- Carries drive across a robot's wrist, from a mitre gear at one end to a spur gear at the other.
- Distances run along the shaft from the point where the mitre gears' axes cross.
- Mitre gear: bore 12 K6, from 14 to 27 mm; 20 teeth, module 2.
- Two 6001 bearings (12 × 28 × 8): 27 to 35 mm and 64 to 72 mm; shoulders in their housing keep the outer rings apart.
- Spur gear: bore 12 mm, from 72 to 90 mm; pitch diameter 43.5 mm, teeth from 78 mm on.
- Both gears have keyways for 4 × 4 × 10 keys and must be held endways. Another gear's shaft crosses near the datum, so keep beyond 10 mm from it.
- Peak torque 7 Nm, at up to 2,950 rpm, in both directions.
- Runs in grease.
- 800 a year, two per robot.

Every neighbour has a 12 mm bore, so the shaft is one plain cylinder, 81 mm long. The bearings stand between the gears, and each gear's hub rests on a bearing's inner ring. A circlip outside each gear then holds the whole row, and no shoulder is needed.

The grooves begin at the gears' outer faces, at 14 and 90 mm. The shaft runs on 2.5 mm past each, from 11.5 to 92.5 mm.

It is ground to 12.01 mm for a light press in bearings and gears. Two keyseats 2.5 mm deep are milled at 20.5 and 81 mm, in the middle of each gear's bore.

At a keyseat about 9.5 mm of core remains: 16 × 7,000 / (π × 9.5³) = 42 MPa in torsion. The key's side presses on its hub with some 130 MPa (1,170 N on 1.5 × 6 mm). Tempered 42CrMo4 takes both with reversals. The shaft is turned from bar before milling and grinding.

The model, in build123d:

```python
"""Cross shaft."""

import math
from typing import NamedTuple
from build123d import *

SNUG = 0.01


def band(bore, outside, z0, z1, edge=0):
    """The profile of a plain ring or disc."""
    return [(bore / 2, z0, edge if bore else 0), (outside / 2, z0, edge), (outside / 2, z1, edge), (bore / 2, z1, edge if bore else 0)]


class Key(NamedTuple):
    """A DIN 6885 key on a shaft of diameter d, sunk so deep."""
    d: float
    w: float
    h: float
    sunk: float
    length: float

    @property
    def floor(self):
        return self.d / 2 - self.sunk

    @property
    def roof(self):
        return self.floor + self.h + 0.2


KEY_12 = Key(12, 4, 4, 2.5, 10)
SPUR_W = 12
SPUR_HUB = 6
PAIR_IN, PAIR_OUT = 27, 72  # the ends of a cross shaft's pair of bearings
SMALL_MITRE = (20, 8, 14, 24, PAIR_IN, 16)
SHAFT_CLIP = (11.5, 15, 1)
CLIP_EDGE = 2.5
SPUR_END = PAIR_OUT + SPUR_HUB + SPUR_W
CROSS_SHAFT = band(0, 12 + SNUG, SMALL_MITRE[2] - CLIP_EDGE, SPUR_END + CLIP_EDGE, 0.5)
CROSS_KEYS, CROSS_CLIPS = (20.5, PAIR_OUT + 9), [(SMALL_MITRE[2], -1), (SPUR_END, 1)]  # a circlip: the face that it holds, and the side on which it lies


def chamfered(profile):
    """A closed profile of (radius, z) or (radius, z, chamfer), with its chamfers drawn."""
    points = []
    for before, here, after in zip(profile[-1:] + profile[:-1], profile, profile[1:] + profile[:1]):
        if len(here) == 2 or not here[2]:
            points.append(here[:2])
            continue
        for other in (before, after):
            share = here[2] / math.dist(here[:2], other[:2])
            points.append((here[0] + (other[0] - here[0]) * share, here[1] + (other[1] - here[1]) * share))
    return points


def spun(profile):
    """The solid that a profile of (radius, z) sweeps about z."""
    with BuildPart() as part:
        with BuildSketch(Plane.XZ):
            Polygon(*chamfered(profile), align=None)
        revolve(axis=Axis.Z)
    return part.part


def clip_groove(z, side):
    return SHAFT_CLIP[0] / 2, *sorted((z, z + side * (SHAFT_CLIP[2] + 0.1)))


def keyseat(key, *heights):
    for z in heights:
        add(Pos(key.floor, 0, z) * make_key(key), mode=Mode.SUBTRACT)


def groove(radius, z0, z1):
    add(spun(band(2 * radius, 2 * radius + 12, z0, z1)), mode=Mode.SUBTRACT)


def make_key(key):
    with BuildPart() as part:
        with BuildSketch(Plane.YZ):
            SlotOverall(key.length, key.w, rotation=90)
        extrude(amount=key.h)
    return part.part


profile = CROSS_SHAFT
keys = [(KEY_12, z) for z in CROSS_KEYS]
clips = CROSS_CLIPS

with BuildPart() as part:
    add(spun(profile))
    for key, z in keys:
        keyseat(key, z)
    for clip in clips:
        groove(*clip_groove(*clip))

result = part.part
```
